A bought 150 mm chuck has to sit centred on the faceplate of a welding positioner, but both have only recesses: 110 mm across, 2 mm deep in the faceplate and 4 mm deep in the chuck. This part joins them.

Three M6 bolts on a 132 mm circle pull the chuck to the faceplate through it. Inside, six screws hold the faceplate. With their insulating washers they fill a circle of 95 mm, and their heads stand 9.6 mm above the faceplate's front; the chuck must not touch them. Welding current of 300 A flows through from chuck to faceplate. The work weighs up to 50 kg and turns at 5 rpm, with spatter about. Build rate: 60 a year.

With two recesses facing each other, the part between needs a spigot on each side. A turned ring does this, and both spigots can be cut true to each other. S235 is strong enough and carries the current.

The spigots are 109.97 mm, a close slide in 110. They are 1.7 and 3 mm high, shorter than the recesses, so the flat faces meet and not the ends. Those faces, from 110 to 150 mm, also pass the current over some 8,000 mm², so they stay unpainted.

The body is 8 mm thick. With the chuck's 4 mm recess that gives the screw heads 12 mm, 2.4 more than they need; the recess alone would be too shallow. The 100 mm bore clears the insulating washers by 2.5 mm all round. Three 6.6 mm holes let the bolts through, and the spigots do the centring.

The model, in build123d:

```python
"""Chuck ring. Centres the chuck's recess on the faceplate's."""

import math
from build123d import *

CLEAR = {3: 3.4, 4: 4.5, 5: 5.5, 6: 6.6, 8: 9, 10: 11}
LEAD_IN = 0.5
RING_T = 8
REGISTER_D, TABLE_RECESS, CHUCK_RECESS, RING_BORE = 110, 2, 4, 100
SLIP = 0.03  # comes off each spigot
CHUCK_D = 150
CHUCK_PCD = 132
CHUCK_BOLT_ANGLE = -30


def polar(r, angle):
    return r * math.cos(math.radians(angle)), r * math.sin(math.radians(angle))


def circle_of(pcd, count, start=0):
    return [polar(pcd / 2, start + k * 360 / count) for k in range(count)]


def half_section(*points):
    """Half the section of a turned piece: (diameter, z), or (diameter, z, chamfer)."""
    with BuildSketch(Plane.XZ) as section:
        corners = [Vector(point[0] / 2, point[1]) for point in points]
        outline = []
        for k, (point, corner) in enumerate(zip(points, corners)):
            sides = corners[k - 1], corners[(k + 1) % len(corners)]
            outline += [corner + (side - corner).normalized() * point[2] for side in sides] if len(point) == 3 else [corner]
        Polygon(*outline, align=None)
    return section.sketch


spigot, low, high = REGISTER_D - SLIP, 0.3 - TABLE_RECESS, RING_T + CHUCK_RECESS - 1
with BuildPart() as ring:
    revolve(half_section((RING_BORE, low, LEAD_IN), (spigot, low, LEAD_IN), (spigot, 0), (CHUCK_D, 0, 0.3), (CHUCK_D, RING_T, 0.3),
                         (spigot, RING_T), (spigot, high, LEAD_IN), (RING_BORE, high, LEAD_IN)), Axis.Z)
    with Locations(*circle_of(CHUCK_PCD, 3, CHUCK_BOLT_ANGLE)):
        Hole(CLEAR[6] / 2)

result = ring.part
```
